One plate passes all the torque that tilts a robot's wrist, up to 2,450 N·m both ways, from a gearbox to the aluminium leg of the tilting housing. Take the tilt axis and the leg's end face as datums. The gearbox output is Ø130 and stands 4 mm proud of that face, with nine M10 threads in three groups on Ø96 and a Ø10 locating pin 48 mm off the axis. The leg's face lies beside it, from about 109 to 153 mm out, and is about 135 mm wide. Chips and hoses brush the outside, so nothing should stick out, and the gearbox is greased through this part. We make 2,000 wrists a year.

All the torque leaves through the bolts at the leg, so I start there. Five M12 bolts in a row 137 mm out see 2,450 / 0.137 = 17.9 kN. Tightened to 51 kN each in the aluminium threads, they grip with 5 × 51 × 0.15 = 38 kN. Two Ø10 dowels fix the position, their holes placed within 0.02 mm.

The plate is ductile iron, sand cast and 25 mm thick, so that every bolt head can be sunk flush. A 4 mm deep seat fits over the gearbox output and centres it.

Its outline is round about the axis, at 82 mm radius, and narrows toward the leg. A cast dish between the two bolt groups leaves 17 mm there, where stress is only about 15 MPa. The rim is rounded to 15 mm for the hoses' sake, and an M6 grease port sits on the axis, where its nipple is the one thing meant to stand out. The rounding cuts into the five counterbores at the leg: at 12 mm deep, just the height of the heads, they would leave the heads about 2 mm out of it on the outer side. So they are 15 mm deep, which puts the heads just below the rounding and leaves 10 mm of iron under them; the M12 × 35 bolts reach 25 mm into the leg.

The model, in CadQuery:

```python
"""Side plate. J5 is the tilt axis, and x points from it to the leg."""

import math
import cadquery as cq

STOCK = 4  # the usual allowance on castings for machining; this one has 3 on its joint face
DRAFT = 1.5
LEAD = 0.8  # lead-in chamfer
SEAT_EASE = 0.02  # within H7, on the seats of motors, reducers and sliding bearing rings


def polar(radius, angle):
    return radius * math.cos(math.radians(angle)), radius * math.sin(math.radians(angle))


def clusters(d, count, step, first=90):
    """Three arcs of holes, which lie between a reducer's three crankshafts."""
    return [polar(d / 2, first + 120 * k + step * (i - (count - 1) / 2)) for k in range(3) for i in range(count)]


DOWEL = 10
DOWEL_DEPTH = 12
CARRIER = 130
CARRIER_DOWEL = (0, -48)
CARRIER_BOLTS, CARRIER_GRIP = clusters(96, 3, 25), 10  # M10
PILOT_DEPTH = 4
FRONT = 153
SIDE_PLATE_T = 25
SIDE_PLATE_R, SIDE_PLATE_LEAN, SIDE_PLATE_CORNER, SIDE_PLATE_ROUND = 82, 7, 24, 15
SIDE_PLATE_DISH, SIDE_PLATE_DISH_T = [(66, -48), (108, -44), (108, 44), (66, 48)], 8
LEG_X = 137
LEG_BOLTS, LEG_GRIP = [(LEG_X, 23 * k) for k in range(-2, 3)], 10  # M12; all of J5's torque passes here; the heads lie below the rim's rounding
LEG_DOWELS = [(119, -36), (119, 36)]


def side_plate_outline():
    """Round about J5, and drawn in toward the leg."""
    x, y = polar(SIDE_PLATE_R, 90 - SIDE_PLATE_LEAN)
    nose = y - (FRONT - x) * math.tan(math.radians(SIDE_PLATE_LEAN))
    return (
        cq.Sketch()
        .segment((x, -y), (FRONT, -nose))
        .segment((FRONT, nose))
        .segment((x, y))
        .arc((x, y), (-SIDE_PLATE_R, 0), (x, -y))
        .assemble()
        .vertices(">X")
        .fillet(SIDE_PLATE_CORNER)
        .reset()
    )


def side_plate_skin():
    skin = (
        cq.Workplane("XY", origin=(0, 0, -3))
        .placeSketch(side_plate_outline())
        .extrude(SIDE_PLATE_T + 3, taper=DRAFT)
        .edges(">Z")
        .fillet(SIDE_PLATE_ROUND)
    )
    # the dish is drawn floor up, then turned over
    dish_outline = cq.Sketch().polygon([*SIDE_PLATE_DISH, SIDE_PLATE_DISH[0]]).vertices().fillet(14).reset()
    dish = (
        cq.Workplane("XY")
        .placeSketch(dish_outline)
        .extrude(SIDE_PLATE_DISH_T + 1, taper=20)
        .edges(">Z")
        .fillet(5)
        .rotate((0, 0, 0), (1, 0, 0), 180)
        .translate((0, 0, SIDE_PLATE_T + 1))
    )
    rim = cq.selectors.BoxSelector((60, -50, SIDE_PLATE_T - 1), (112, 50, SIDE_PLATE_T + 1))
    return skin.cut(dish).faces(">Z").edges(rim).fillet(3)


joint_face = cq.Workplane("XY").box(244, 172, STOCK + 2, centered=(True, True, False)).translate((35, 0, -STOCK - 2))

seat_r = (CARRIER + SEAT_EASE) / 2
carrier_seat = (
    cq.Workplane("XZ")
    .polyline([(0, 0), (seat_r + LEAD, 0), (seat_r, LEAD), (seat_r, PILOT_DEPTH), (0, PILOT_DEPTH)])
    .close()
    .revolve(360, (0, 0), (0, 1))
)

joint = cq.Workplane("XY")
pilot = cq.Workplane("XY", origin=(0, 0, PILOT_DEPTH))
top = cq.Workplane("XY", origin=(0, 0, SIDE_PLATE_T))

plate = (
    side_plate_skin()
    .cut(joint_face)
    .cut(carrier_seat)
    # dowels
    .copyWorkplane(pilot)
    .pushPoints([CARRIER_DOWEL])
    .circle(DOWEL / 2)
    .cutBlind(DOWEL_DEPTH)
    .copyWorkplane(joint)
    .pushPoints(LEG_DOWELS)
    .circle(DOWEL / 2)
    .cutBlind(DOWEL_DEPTH)
    # carrier bolts
    .copyWorkplane(top)
    .pushPoints(CARRIER_BOLTS)
    .cboreHole(11, 18, SIDE_PLATE_T - PILOT_DEPTH - CARRIER_GRIP)
    # leg bolts
    .copyWorkplane(top)
    .pushPoints(LEG_BOLTS)
    .cboreHole(13.5, 20, SIDE_PLATE_T - LEG_GRIP)
    # grease into the gearbox, tapped M6
    .copyWorkplane(top)
    .pushPoints([(0, 0)])
    .cboreHole(5, 6, 12)
)

result = plate
```
